Inside a push-in air fitting a sleeve holds the toothed ring that grips the tube, and guides the release ring. Datum: the top of the toothed ring's rim, z = 0; the tube enters from +z.

1. It goes into a zinc socket, 9.8 mm bore, which ends at z = 4.6, and stays there for good.
2. The rim below it is 9.7 mm outside and 9 mm inside and must be clamped flat.
3. A pulled tube pushes the rim up with 42 N at 15 bar.
4. The release ring's 7.75 mm stem slides 0.9 mm. Its sprung barbs, 8.6 mm across, must catch at z = 2 so that it cannot fall out; they move down from there.
5. The release ring's flange must stop at z = 5.4 when pushed in.

10,000 a year; the top is visible and handled.

To stay in without thread or glue, the sleeve is pressed. It measures 9.82 mm in the 9.8 mm bore, then ramps up to a 9.9 mm barb with a 9.5 mm neck behind it. The zinc closes into the neck, but only as far as it springs back: the barb stretches it past its yield, and it recovers about 0.25%, or 0.025 mm of the 9.8 mm. That leaves a ledge 0.0125 mm high, no more than the rounding of the barb's own edge, so it can't be counted on. Friction must hold the tube's pull. The 0.02 mm of press gives about 13 MPa on 2 mm of length, or 62 mm²: 800 N, which at a friction of 0.1 holds 80 N, about twice the 42 N. A bore 0.01 mm too wide halves that to 40 N, and zinc creeps, so that the press slackens with time; the zinc's grip round the barb must then make up the rest. That is still to be tested: press sleeves into the widest bores, keep them at 60 °C for a week, then pull their tubes with 42 N. No sleeve may move.

The sleeve is 5.4 mm long, which puts its top where the flange must stop. Its 10.2 mm rim starts at z = 4.7, 0.1 mm above the socket's end, so that the sleeve lands on the toothed ring and not on the socket.

Inside, an 8 mm bore guides the stem. The lower 2 mm open to 8.8 mm: the barbs spring out there and catch on the step. That leaves a wall of 0.5 mm, for which free-cutting brass tube is a good start. It is turned in two chuckings, rounded at the top and nickel plated.

The part in CadQuery (millimetres):

```python
"""Sleeve. Pressed home onto the grip ring's rim; the zinc closes behind its barb."""

import cadquery as cq

LEAD = 0.2
SOCKET_L = 17.1
GRIP_AT = 12.4
SLEEVE_RIM_D, SLEEVE_TOP, SLEEVE_R = 10.2, 17.9, 0.5
SLEEVE_D = 9.8
SLEEVE_PRESS = 0.02
SLEEVE_GAP = 0.1
SLEEVE_BARB_D, SLEEVE_NECK_D, SLEEVE_RAMP, SLEEVE_NECK_AT = 9.9, 9.5, (2.2, 2.9), 3.1
SLEEVE_HOLE, SLEEVE_ROOM_D, SLEEVE_ROOM_L = 8, 8.8, 2
GRIP_T = 0.1
SLEEVE_AT = GRIP_AT + GRIP_T
SLEEVE_L, SLEEVE_SHOULDER = SLEEVE_TOP - SLEEVE_AT, SOCKET_L + SLEEVE_GAP - SLEEVE_AT


def half_section(points):
    """Half of a round piece's section, from (diameter, z) pairs."""
    return cq.Workplane("XZ").polyline([(d / 2, z) for d, z in points]).close()


SLEEVE_OUTLINE = [
    (SLEEVE_D + SLEEVE_PRESS, LEAD),
    (SLEEVE_D + SLEEVE_PRESS, SLEEVE_RAMP[0]),
    (SLEEVE_BARB_D, SLEEVE_RAMP[1]),
    (SLEEVE_BARB_D, SLEEVE_NECK_AT),
    (SLEEVE_NECK_D, SLEEVE_NECK_AT),
    (SLEEVE_NECK_D, SLEEVE_SHOULDER),
    (SLEEVE_RIM_D, SLEEVE_SHOULDER),
]

sleeve = (
    half_section([
        (0, 0), (SLEEVE_D + SLEEVE_PRESS - 2 * LEAD, 0),
        *SLEEVE_OUTLINE,
        (SLEEVE_RIM_D, SLEEVE_L), (0, SLEEVE_L),
    ])
    .revolve(360, (0, 0), (0, 1))
    .faces(">Z").edges().fillet(SLEEVE_R)
    .faces("<Z").workplane(origin=(0, 0, 0))
    .cboreHole(SLEEVE_HOLE, SLEEVE_ROOM_D, SLEEVE_ROOM_L)
)

result = sleeve
```
